Ring that joins a pool robot's dome to its debris tray and lifts off with the dome. Origin at the robot's centre, z from the pool floor; mm.

- Dome: hem 309 × 329 at z 68.5; screw bosses end at (±140, ±78, 81) and (±70, ±143, 73.5), for 2.9 screws from below.
- Tray: flange 319.4 × 339.4, z 44 to 46.6. Wheel housings round the axle (z 38.5) reach radius 50.7, from x ±133.8 to ±160.
- Filter: frame on the tray's rim, upper face at z 66; Ø4 pips rise 1.3 above it at (±120.5, ±123), (0, ±105) and (±127, 0).
- Steering stems: at y ±140, up to z 78, with a Ø16 clip at z 70, each in a tower of the tray whose Ø18 boss ends at z 66.8. Their wells are open to the pool; the pumps must not draw through them.
- Latches: pivot at x ±149, z 28; hooks grip at radius 40.5, between y 56 and 71 on both sides. Shut, they stop on the ring with pads at x ±163.7, z 54 to 56.5; their plates begin at x ±165.3.
- Lifting load: up to 55 N a latch.
- Full sun, chlorinated water.
- Output: 30,000 a year.

This piece is in the sun and carries the tray when the robot is lifted, so I mould it in ASA with walls of about 3 mm.

It is 328 × 348 mm at the hem, z 33, which clears the tray's flange by about 1 mm all round. At the top a flange turns inward from z 66 to 68.5: the dome stands on it and it lies on the filter's frame, holding the frame down.

Over each wheel a hood of 54.5 mm radius, 3 mm thick, passes the tray's housing with 0.8 mm to spare. Two catches beside each hood take the latch's hooks, 27.5 N apiece, and have a bevelled edge so that the hooks ride over.

Round each steering stem a lobe lies on the filter and rises into a closed cup. It clears the stem's end by 0.8 mm, and shuts off the open well from the pumps.

Eight hollow posts reach up to the dome's bosses; the screw heads sit deep inside them.

The model, in CadQuery:

```python
"""Skirt."""

import math
import cadquery as cq

CLEAR_S = 3.3
FILLET = 1.5
RIB_FILLET = 0.75
RIM_Z = 63
TOWER_Y = 140
WHEEL_D = 77
AXLE_Z = WHEEL_D / 2
LATCH_X = 149
LATCH_Z = 28
LUG_Y = (56, 71)
CATCH_R = 40.5
CATCH_ARC = (17.5, 21)
CATCH_FOOT = 15
LEAD_IN = 24
CATCH_BEVEL = 0.5
LEAD_ARC = math.degrees(1 / (CATCH_R * math.tan(math.radians(LEAD_IN))))  # degrees of swing for each mm of lift
FRAME_T = 3
CORNER_PIP = (120.5, 123)
TOWER_PIP = TOWER_Y - 35
PIP_D = 4
FILTER_TOP = RIM_Z + FRAME_T
SKIRT_PLAN, SKIRT_Z, SEAM_Z, SKIRT_FLANGE = (164, 174, 3.7), 33, 68.5, 32
SKIRT_OUTSIDE = [(0, SKIRT_Z), (0.6, 57), (1.6, 61), (5.8, 67), (7.8, 69.3), (8.8, 69.3), (9, SEAM_Z)]  # inset, height
SKIRT_INSIDE = [(2.9, SKIRT_Z - 1), (3.6, 56.6), (4.4, 59.8), (8.8, FILTER_TOP)]
HOOD_R, HOOD_BACK, HOOD_END = 54.5, 130, 164.9
GATE_POCKET = (15, 2, 0.7)  # takes the stump of the dome's gate, whichever way round the dome goes on; the hem still seats behind it
HEM_Y = 164.5
LOBE_D, STEM_CUP, CUP_WALL = 73, [(9.9, FILTER_TOP), (9.2, 72), (5.9, 74.5), (5.7, 78.8)], 1.5  # over each tower: radius, height
SKIRT_SCREWS = [(sx * x, sy * y, z) for x, y, z in ((140, 78, 81), (70, 143, 73.5)) for sx in (1, -1) for sy in (1, -1)]


def taper(x, y, d0, d1, z0, z1):
    """A boss or core pin with draft: d0 across at z0, d1 at z1."""
    return cq.Solid.makeCone(d0 / 2, d1 / 2, z1 - z0, cq.Vector(x, y, z0))


def frustum(*levels):
    """A rib, pad or pocket with draft, through levels (x0, x1, y0, y1, z)."""
    wires = [
        cq.Wire.makePolygon([cq.Vector(x0, y0, z), cq.Vector(x1, y0, z), cq.Vector(x1, y1, z), cq.Vector(x0, y1, z)], close=True)
        for x0, x1, y0, y1, z in levels
    ]
    return cq.Solid.makeLoft(wires, True)


def ring(a, b, n, z, count=32):
    """Points of a rounded outline: n = 2 is an ellipse, 6 nearly square."""
    points = []
    for k in range(count):
        t = 2 * math.pi * (k + 3) / count
        c, s = math.cos(t), math.sin(t)
        r = (abs(c) ** n + abs(s) ** n) ** (-1 / n)
        points.append(cq.Vector(a * r * c, b * r * s, z))
    return points


def closed(points):
    edge = cq.Edge.makeSpline(points, periodic=True, parameters=list(range(len(points) + 1)))
    return cq.Wire.assembleEdges([edge])


def blended(before, crease, after, size):
    """Three rings that round the crease over size."""
    start, stop = (
        [p + (q - p) * (0.42 * math.tanh(size / (0.42 * (q - p).Length))) for p, q in zip(crease, other)]
        for other in (before, after)
    )
    middle = [(s + p * 2 + e) * 0.25 for s, p, e in zip(start, crease, stop)]
    return [start, middle, stop]


def sides(rings, ruled):
    """The faces through the rings, without the ends, which have a single edge each."""
    band = cq.Solid.makeLoft([closed(r) for r in rings], ruled)
    return [face for face in band.Faces() if len(face.Edges()) > 1]


def arch(r, x, foot, lean=3):
    """The outline of a wheel arch at x: round over the axle, with leaning flanks down to foot."""
    y, z = r * math.cos(math.radians(lean)), AXLE_Z + r * math.sin(math.radians(lean))
    wide = y + (z - foot) * math.tan(math.radians(lean))
    return (
        cq.Workplane("YZ", origin=(x, 0, 0))
        .moveTo(-y, z)
        .lineTo(-wide, foot)
        .lineTo(wide, foot)
        .lineTo(y, z)
        .threePointArc((0, AXLE_Z + r), (-y, z))
        .close()
    )


def swing(r, degrees):
    """A point at r from a latch's pin, so many degrees outward from straight above it."""
    return r * math.sin(math.radians(degrees)), r * math.cos(math.radians(degrees))


def skirt_ring(by, z):
    return ring(SKIRT_PLAN[0] - by, SKIRT_PLAN[1] - by, SKIRT_PLAN[2], z)


def turned(part, angle):
    return part.rotate((0, 0, 0), (0, 0, 1), angle)


def hood_room():
    return (
        arch(HOOD_R - 3, HOOD_BACK, 20)
        .extrude(50)
        .intersect(frustum((HOOD_BACK + 1.9, 190, -60, 60, 20), (HOOD_BACK + 3.2, 190, -60, 60, 95)))
        .faces("<X")
        .edges("not <Z")
        .fillet(FILLET)
    )


def stem_cup(wall):
    """The room over a steering stem, grown by wall."""
    profile = [(r + wall, z + (0.7 * wall if z > FILTER_TOP else 0)) for r, z in STEM_CUP[:-1]]
    profile.append((STEM_CUP[-1][0] + wall, STEM_CUP[-1][1] + wall))
    return (
        cq.Workplane("XZ")
        .polyline([(0, FILTER_TOP), *profile, (0, profile[-1][1])])
        .close()
        .revolve(360, (0, 0, 0), (0, 1, 0))
        .edges(">Z")
        .fillet(CUP_WALL / 2 + wall)
    )


def skirt_room():
    """The room within the skirt, up to the underside of its flange."""
    inside = [skirt_ring(*level) for level in SKIRT_INSIDE + [(SKIRT_FLANGE, FILTER_TOP)]]
    rounding = blended(*inside[-3:], FILLET)
    faces = sides([*inside[:-2], rounding[0]], True) + sides(rounding, False)
    faces += [cq.Face.makeFromWires(closed(r)) for r in (inside[0], rounding[-1])]
    return cq.Solid.makeSolid(cq.Shell.makeShell(faces))


def make_skirt():
    hood = (
        arch(HOOD_R, HOOD_BACK - 2, SKIRT_Z)
        .extrude(45)
        .intersect(frustum((HOOD_BACK - 0.6, HOOD_END, -60, 60, SKIRT_Z), (HOOD_BACK + 0.6, HOOD_END - 1.1, -60, 60, 95)))
        .faces(">X")
        .edges("not <Z")
        .chamfer(1.2)
    )

    catch = (
        cq.Workplane("XZ", origin=(LATCH_X, 0, LATCH_Z))
        .polyline([
            (10, SKIRT_Z - LATCH_Z),
            (CATCH_FOOT, SKIRT_Z - LATCH_Z),
            swing(CATCH_R - CATCH_BEVEL, CATCH_ARC[1]),
            swing(CATCH_R, CATCH_ARC[1] - CATCH_BEVEL * LEAD_ARC),
            swing(CATCH_R, CATCH_ARC[0]),
            (10.6, 33),
        ])
        .close()
        .extrude(80, both=True)
        .intersect(frustum((150, 170, 53, LUG_Y[1] + 2, SKIRT_Z), (150, 170, 53, LUG_Y[1] + 1, 70)))
    )

    # lies on the filter round a tower, so that the pumps draw nothing through the roller well
    lobe = (
        cq.Workplane(origin=(0, 0, FILTER_TOP))
        .circle(LOBE_D / 2)
        .extrude(SEAM_Z - FILTER_TOP)
        .intersect(frustum((-45, 45, -45, 10, FILTER_TOP), (-45, 45, -45, 10, SEAM_Z)))
        .union(frustum((-15, 15, 0, 15, FILTER_TOP), (-15, 15, 0, 15, SEAM_Z)))
        .union(stem_cup(CUP_WALL))
        .edges(cq.selectors.BoxSelector((-13, -13, SEAM_Z - 0.1), (13, 13, SEAM_Z + 0.1), boundingbox=True))
        .fillet(RIB_FILLET)
        .translate((0, TOWER_Y, 0))
    )

    cups = lobe.union(turned(lobe, 180))
    for x, y, z in SKIRT_SCREWS:
        cups = cups.union(taper(x, y, 11.6, 11, FILTER_TOP, z))

    pocket = (
        cq.Workplane(origin=(0, HEM_Y - GATE_POCKET[1], SEAM_Z - GATE_POCKET[2]))
        .box(GATE_POCKET[0], GATE_POCKET[1] + 0.3, GATE_POCKET[2], centered=(True, False, False))
    )
    pips = (
        cq.Workplane(origin=(0, 0, FILTER_TOP - 1))
        .pushPoints([CORNER_PIP, (-CORNER_PIP[0], CORNER_PIP[1]), (0, TOWER_PIP)])
        .circle(PIP_D / 2 + 1)
        .extrude(SEAM_Z - FILTER_TOP + 2)
    )
    stem_room = stem_cup(0).translate((0, TOWER_Y, 0))  # room for the steering stems
    half = hood_room().union(pocket).union(stem_room).union(pips)
    holes = half.union(turned(half, 180))
    for x, y, z in SKIRT_SCREWS:
        clearance = cq.Workplane(origin=(x, y, FILTER_TOP)).circle(CLEAR_S / 2).extrude(z + 1 - FILTER_TOP)
        holes = holes.union(taper(x, y, 7, 6.5, FILTER_TOP - 1, z - 2.2)).union(clearance)

    outside = SKIRT_OUTSIDE + [(SKIRT_FLANGE, SEAM_Z), (SKIRT_FLANGE, FILTER_TOP - 2)]
    skirt = cq.Workplane(obj=cq.Solid.makeLoft([closed(skirt_ring(*level)) for level in outside], True))
    for angle in (0, 180):
        for part in (hood, catch, catch.mirror("XZ")):
            skirt = skirt.union(turned(part, angle), clean=False)

    return skirt.cut(skirt_room(), clean=False).union(cups, clean=False).cut(holes, clean=False)


result = make_skirt()
```
